Design the piece that holds a robot's front contact bumper to its chassis. The rubber bumper is bonded on, and its switch needs a firm back.

- Datum: x = 0 on the robot's centre line, y = 0 at the bumper's back face, z = 0 at the chassis's underside; y runs rearward.
- Bumper with end caps: 222 mm long, from z = −65 to −14.
- Chassis threads: M6 at x = ±40 and ±90, y = 31, facing down.
- Switch lead: through a grommet for an 8 mm hole at x = −60, z = −39.5.
- A sprung wheel behind the bumper rises to within 8 mm of its back face at the lower edge.
- The nose cover's inner face is about 9 mm ahead.
- Worst knock: 2 kN straight back at the bumper's mid-height.
- Indoors, visible from below; 100 a year.

A single angle joins the horizontal chassis to the vertical bumper. It is 5 mm aluminium 5052-H32, which folds well, laser-cut with all its holes and bent once at 7 mm inside radius. It is then tumbled and powder coated.

The knock acts 37 mm below the middle of the flange, so the moment is 2000 × 37 = 74 N m. The weakest section is the screw line: 228 mm less four 6.6 mm holes leaves 202 mm, or 202 × 5² / 6 = 840 mm³. The stress is 88 MPa, under half of the 193 MPa at which the H32 temper typically yields. Annealed 5052 yields at about 90 MPa and won't do.

The face is 228 mm wide and backs the bumper and both caps over their full area. It ends level with the bumper's lower edge. Its 5 mm leaves about 3 mm to the risen wheel. The flange is 56 mm deep and puts the screw heads well clear of the bend.

The model, in FreeCAD:

```python
"""Bumper plate.

The origin lies on the floor under the robot's drive axle: the brief's y = 0 is y = -161 here, and its z = 0 is z = 145.
"""

import math
import FreeCAD as App
import Part
from FreeCAD import Vector

NOTCH_X = 114
CHASSIS_Z = 145
BUMPER_Y = -161
BUMPER_Z = (80, 131)
BUMPER_PLATE_T, BUMPER_FLANGE, BUMPER_SCREWS = 5, 56, [(x, -130) for x in (-90, -40, 40, 90)]
BUMPER_BEND = 7
BUMPER_LEAD = (-60, 0)
LEAD_D = 8
CLEAR = {3: 3.4, 4: 4.5, 5: 5.5, 6: 6.6, 8: 9}
X, Y, Z = Vector(1, 0, 0), Vector(0, 1, 0), Vector(0, 0, 1)


def folded(end_y, top, y, bottom, t, r):
    """The section of a folded sheet, t thick, across x at -NOTCH_X; r is the inside radius."""
    def point(a, b):
        return Vector(-NOTCH_X, a, b)

    def line(a, b):
        return Part.LineSegment(a, b).toShape()

    def bend(radius):
        d = radius * math.sqrt(0.5)
        return Part.Arc(point(cy, cz + radius), point(cy - d, cz + d), point(cy - radius, cz)).toShape()

    # centre of the bend
    cy, cz = y + t + r, top - t - r
    return Part.Face(Part.Wire([
        line(point(end_y, top), point(cy, top)),
        bend(r + t),
        line(point(y, cz), point(y, bottom)),
        line(point(y, bottom), point(y + t, bottom)),
        line(point(y + t, bottom), point(y + t, cz)),
        bend(r),
        line(point(cy, top - t), point(end_y, top - t)),
        line(point(end_y, top - t), point(end_y, top)),
    ]))


def drill(part, points, way, d, depth):
    return part.cut([Part.makeCylinder(d / 2, depth, p, way) for p in points])


def make_bumper_plate():
    t = BUMPER_PLATE_T
    section = folded(BUMPER_Y + BUMPER_FLANGE, CHASSIS_Z, BUMPER_Y, BUMPER_Z[0], t, BUMPER_BEND)
    part = section.extrude(X * (2 * NOTCH_X))
    part = drill(part, [Vector(x, y, CHASSIS_Z) for x, y in BUMPER_SCREWS], -Z, CLEAR[6], t)
    part = drill(part, [Vector(BUMPER_LEAD[0], BUMPER_Y, sum(BUMPER_Z) / 2 + BUMPER_LEAD[1])], Y, LEAD_D, t)
    return part


result = make_bumper_plate()
Part.show(result)
```
